- A removable cover on the back of a drone, over the access hole to a parachute anchor and the servo that releases the canopy.
- Datum: x to the right of the centreline, y aft. The skin is curved and supplied as a surface.
- Access hole in the skin: x = 137 to 226, y = 412.5 to 444.
- Four M3 × 8 screws enter threaded bosses under the skin at x = 146 and 218, y = 398 and 454. The bosses begin 1.1 mm below the skin's outer face, have 4 mm of thread and are 6 mm deep.
- Suction in flight is about 4 N. Light rain runs aft over it.
- Dealers remove it to service the release.
- Make 200 a year.

With only 4 N to hold, this cover is about fit and access. I lay it on top of the skin. A flush cover would need a recessed frame beneath it, and the four bosses are already there.

It is printed in PA12 and painted, because the underside has to follow the curved skin. The plate is 1.5 mm thick and 101 × 70 mm with 4 mm corners. It overlaps the hole by 6 mm at the sides, 21.5 mm in front and 17 mm behind, which covers the screws and gives rain a long way to creep.

Each screw has an 8 mm seat that rises to 1.8 mm above the skin, square to the surface, so the head does not bend the screw. An M3 × 8 then reaches 6.2 mm below the skin's face: through all 4 mm of thread, and short of the boss's end. The 3.6 mm holes allow for scatter in the glued bosses.

CAD program (CadQuery, mm):

```python
"""Right service cover, over a rear parachute anchor and the canopy release"""

import math
import cadquery as cq

KINK = 1415
NOSE_Y, SWEEP, NOSE_BLEND = 23, 22.4, 420
WING_ROWS = [  # x, trailing edge, height
    (0, 670, 60), (160, 654, 58), (320, 602, 52), (450, 546, 43), (600, 495, 30),
    (700, 483, 24), (800, 492, 20), (900, 514, 18), (1050, 554, 15.5), (KINK, 652, 11)]
UPPER_SHAPE = (2.6, 1.0, -3.6, 1.0)  # reflexed upper side, a polynomial in the chord fraction
SKIN = 1.0
BOND = 0.1
OVERLAY = 1.5 + BOND
CHORD_STEPS = 32
THROUGH = (-100, 100)
SERVICE_COVER = ((131, 232), (391, 461))
SERVICE_SCREWS = [(x, y) for x in (146, 218) for y in (398, 454)]


def fair_curve(rows, column):
    """A cubic spline along the span through one column of the rows, level at its first row."""
    xs, vs = [r[0] for r in rows], [r[column] for r in rows]
    rates = [(b - a) / (q - p) for a, b, p, q in zip(vs, vs[1:], xs, xs[1:])]
    slopes = [0, *rates]
    for _ in range(30):
        for i in range(1, len(rates)):
            a, b = xs[i] - xs[i - 1], xs[i + 1] - xs[i]
            slopes[i] = (3 * (b * rates[i - 1] + a * rates[i]) - b * slopes[i - 1] - a * slopes[i + 1]) / (2 * (a + b))

    def value(x):
        x = max(abs(x), xs[0])
        k = min(sum(row_x <= x for row_x in xs), len(rates)) - 1
        h = xs[k + 1] - xs[k]
        t = (x - xs[k]) / h
        return (1 - t) ** 2 * ((1 + 2 * t) * vs[k] + t * h * slopes[k]) + t * t * ((3 - 2 * t) * vs[k + 1] + (t - 1) * h * slopes[k + 1])

    return value


trailing, crown = (fair_curve(WING_ROWS, column) for column in (1, 2))


def leading(x):
    return NOSE_Y + math.tan(math.radians(SWEEP)) * (math.hypot(x, NOSE_BLEND) - NOSE_BLEND)


def aerofoil(x, t, inset=0):
    """y and z of the upper side at the chord fraction t squared, inset below the surface."""
    if inset:
        y, z = aerofoil(x, t)
        if t in (0, 1):
            return (y, z - inset) if t else (y + inset, z)
        (y0, z0), (y1, z1) = aerofoil(x, 0.999 * t), aerofoil(x, min(1.001 * t, 1))
        rate = inset / math.hypot(y1 - y0, z1 - z0)
        return y + rate * (z1 - z0), z - rate * (y1 - y0)
    u = t * t
    y = leading(x) + u * (trailing(x) - leading(x))
    return y, crown(x) * t * (1 - u) * sum(c * u ** k for k, c in enumerate(UPPER_SHAPE)) + SKIN * u


def height(x, y):
    low, high = 0, 1
    for _ in range(20):
        t = (low + high) / 2
        found, z = aerofoil(x, t)
        low, high = (t, high) if found < y else (low, t)
    return z


def tangent_plane(x, y):
    """The plane that touches the skin over x, y; its z points outward."""
    slope_x = (height(x + 1, y) - height(x - 1, y)) / 2
    slope_y = (height(x, y + 1) - height(x, y - 1)) / 2
    return cq.Plane((x, y, height(x, y)), (1, 0, slope_x), (-slope_x, -slope_y, 1))


def fair_edge(points):
    return cq.Edge.makeSpline([cq.Vector(*p) for p in points], parameters=list(range(len(points))))


def side_points(x, inset):
    return [(x, *aerofoil(x, k / CHORD_STEPS, inset)) for k in range(CHORD_STEPS + 1)]


def between(first, second):
    """The closed outline between two fair curves."""
    ends = [cq.Edge.makeLine(cq.Vector(*first[k]), cq.Vector(*second[k])) for k in (-1, 0)]
    return cq.Wire.assembleEdges([fair_edge(first), ends[0], fair_edge(second), ends[1]])


def layer(stations, outer, inner):
    """The upper side of the wing between two depths below its surface."""
    return cq.Solid.makeLoft([between(side_points(x, outer), side_points(x, inner)) for x in stations])


def overlay(stations, outline, screws):
    """A plate that lies on the skin, with flat seats for its screws, each parallel to the skin there."""
    (x0, x1), (y0, y1) = outline
    trim = (
        cq.Workplane("XY", origin=((x0 + x1) / 2, (y0 + y1) / 2, THROUGH[0]))
        .rect(x1 - x0, y1 - y0)
        .extrude(THROUGH[1] - THROUGH[0])
        .edges("|Z")
        .fillet(4)
    )
    plate = cq.Workplane(obj=layer(stations, -OVERLAY, -BOND)).intersect(trim)
    for spot in screws:
        seat = cq.Workplane(tangent_plane(*spot))
        plate = plate.union(seat.workplane(offset=1).circle(8 / 2).extrude(0.8))
        plate = plate.cut(seat.workplane(offset=-5).circle(3.6 / 2).extrude(10))
    return plate


result = overlay(range(120, 241, 30), SERVICE_COVER, SERVICE_SCREWS)
```
